- Links a linear carriage under a landing deck to a flat pusher plate above it.
- Datum: centre of the carriage's top face. x is along the travel, y across, z up.
- Carriage: four M3 threads, 20 by 20 mm.
- Lead screw: parallel to x at y 34, z 11. Its nut block is 12 mm high, centred on the screw, with two M3 screws at y 23 and 45.
- Deck: from z 25 to 29, with a slot 12 mm wide along x.
- Pusher: 9.5 mm thick, underside at z 30.1, just 1 mm above the deck. It has a slot 10.4 by 54.4 mm and reaches 342 mm from the carrier in y. A thin top plate lies on it and is held from above.
- End stops: faces 144 mm apart, for 100 mm of travel.
- Force up to 110 N; wet; 2,000 a year.

The section is the same along the whole travel direction, so it comes from an extrusion: a 5 mm base with an upright blade. Sawn to 44 mm, its ends meet the stops after exactly 100 mm.

The base reaches to y 51 and puts the nut block at its height on the screw. The blade is 10 mm thick. It has 1 mm each side in the deck's slot and 0.2 mm in the pusher's, so it also keys the pusher against turning.

Level matters more than strength. The pusher has 1 mm of air under it and reaches 342 mm, so an error of 0.03 mm across the blade's 10 mm top would make it touch. Base and blade top are therefore milled parallel after sawing.

The blade ends level with the pusher's upper face, at 39.6 mm, where two M4 threads 24 mm apart hold the top plate. It is left bare, as 6063 resists the wet well.

CAD program (FreeCAD, mm):

```python
"""Carrier."""

import FreeCAD as App
import Part
from FreeCAD import Vector

THICK = 9.53
BODY_TOP = 920
DECK_WALL = 4
RIB = 38.1
DECK_Z = BODY_TOP + RIB + DECK_WALL
FENCE_Z = DECK_Z + 1
CARRIER_LENGTH = 44
CARRIER_BASE = 5
BLADE = 10
CARRIAGE_Z = BODY_TOP + 13
LEAD_Y = 34


def grid(width, height):
    return [(x * width / 2, y * height / 2) for x in (-1, 1) for y in (-1, 1)]


def holes(shape, places, d, depth=12, over=0.5):
    return shape.cut([Part.makeCylinder(d / 2, depth + over, place - Vector(0, 0, depth)) for place in places])


def drilled(shape, places, tap, pitch, thread, depth):
    """Blind tapped holes: the thread, and the core hole that runs on below it."""
    shape = holes(shape, places, tap, thread)
    return holes(shape, places, round(tap - pitch, 1), depth)


def within(points, z=0):
    """Places at (x, y), at height z."""
    return [Vector(x, y, z) for x, y in points]


CARRIER_HOLES, NUT_HOLES, BLADE_HOLES = grid(20, 20), [(0, LEAD_Y - 11), (0, LEAD_Y + 11)], [(-12, 0), (12, 0)]
CLEARANCE = {3: 3.4, 4: 4.5, 5: 5.5, 6: 6.6, 8: 9}
CARRIER_H = FENCE_Z + THICK - CARRIAGE_Z
CARRIER = [(-15, 0), (LEAD_Y + 17, 0), (LEAD_Y + 17, CARRIER_BASE), (BLADE / 2, CARRIER_BASE), (BLADE / 2, CARRIER_H), (-BLADE / 2, CARRIER_H), (-BLADE / 2, CARRIER_BASE), (-15, CARRIER_BASE)]

profile = Part.makePolygon([Vector(-CARRIER_LENGTH / 2, y, z) for y, z in [*CARRIER, CARRIER[0]]])
carrier = Part.Face(profile).extrude(Vector(CARRIER_LENGTH, 0, 0))
carrier = holes(carrier, within(CARRIER_HOLES, CARRIER_BASE), CLEARANCE[3])  # MGN12H carriage, holes 20 x 20
carrier = holes(carrier, within(NUT_HOLES, CARRIER_BASE), 3)
carrier = drilled(carrier, within(BLADE_HOLES, CARRIER_H), 4, 0.7, 11, 14)

result = carrier
Part.show(result)
```
